Four of these hold the electronics deck of a mobile litter bin above its caster beams. The bin's upper frame, upper shells and litter all stand on that deck.

Requirements:
- Gap between the beam's top and the deck's underside: 120 mm.
- Positions: the corners of a 320 × 210 mm rectangle, the 210 running fore and aft.
- Screws: M6 at both ends, on the axis. From above 12 mm of thread enters; from below 14 mm at the rear and 15 mm at the front.
- A tyre comes within 18 mm of each axis.
- Load: 300 N of weight shared by the four, plus a level push of 80 N on the body, 706 mm above the deck's underside.
- 800 a year, indoors.

Length and thread are given, so what remains is diameter and how to make 800 a year. A round pillar turned from 6061 bar needs only facing, chamfers and a tapped hole in each end.

The push tips the deck with 80 × 706 = 56,500 N mm. Over 210 mm and two pillars a side, that is 135 N each, plus 75 N of weight. At 16 mm diameter the threaded end still has 173 mm² of metal, so the direct stress is about 1.2 MPa. Sway adds 20 N × 60 mm on a section modulus of 394 mm³: 3 MPa. Strength therefore doesn't set the size. Sixteen leaves 5 mm of wall round the M6 and a broad, square seat, and stays 10 mm clear of the tyre.

The threads are 19 deep at both ends. The longest screw enters 15, so it can't bottom, and the pillar fits either way up and in all four places.

CAD program (build123d, mm):

```python
"""Deck pillar."""

import math
from build123d import *

PILLAR_THREAD = (6, 19)
CASTER_H = 68
BEAM_T = 6
BEAM_TOP = CASTER_H + BEAM_T
PILLAR_D = 16
DECK_Z = 194
PITCH = {3: 0.5, 4: 0.7, 5: 0.8, 6: 1.0}


def rounded_line(points):
    """Inside BuildLine: straight lines through (u, v) or (u, v, radius), with arcs at the corners that have a radius."""
    here = Vector(points[0][:2])
    for before, corner, after in zip(points, points[1:], points[2:]):
        at = Vector(corner[:2])
        if len(corner) == 2:
            Line(here, at)
            here = at
            continue
        way_in, way_out = (at - Vector(before[:2])).normalized(), (Vector(after[:2]) - at).normalized()
        leg = corner[2] * math.tan(math.radians(way_in.get_angle(way_out)) / 2)
        Line(here, at - way_in * leg)
        here = at + way_out * leg
        TangentArc(at - way_in * leg, here, tangent=way_in)
    Line(here, points[-1][:2])


def outline(points):
    """A closed face with corners as for rounded_line."""
    with BuildSketch() as face:
        with BuildLine():
            rounded_line([*points, points[0]])
        make_face()
    return face.sketch


def turned(points):
    """A solid of revolution about z from (r, z) corners."""
    section = outline(points)
    with BuildPart() as part:
        revolve(Plane.XZ * section, Axis.Z)
    return part.part


def tapped_end(d, depth):
    """The (r, depth) corners of a blind tapped hole, from its mouth to the drill's point."""
    core, drilled = (d - PITCH[d]) / 2, depth + 4
    return [(d / 2, 0), (d / 2, depth), (core, depth), (core, drilled), (0, drilled + core / math.tan(math.radians(59)))]


def pillar_end(d, spigot=None):
    """The (r, depth) corners of a pillar's end: a chamfer, or a spigot with its lead-in and shoulder."""
    if not spigot:
        return [(d / 2 - 0.5, 0), (d / 2, 0.5)]
    r, length = spigot[0] / 2, spigot[1]
    return [(r - 0.5, 0), (r, 0.5), (r, length), (d / 2 - 0.2, length), (d / 2, length + 0.8)]


def pillar(d, length, thread, depth, spigot=None):
    """A turned pillar with a tapped hole in each end."""
    end = [*tapped_end(thread, depth)[::-1], *pillar_end(d, spigot)]
    return turned([*end, *[(r, length - z) for r, z in end[::-1]]])


result = pillar(PILLAR_D, DECK_Z - BEAM_TOP, *PILLAR_THREAD)
```
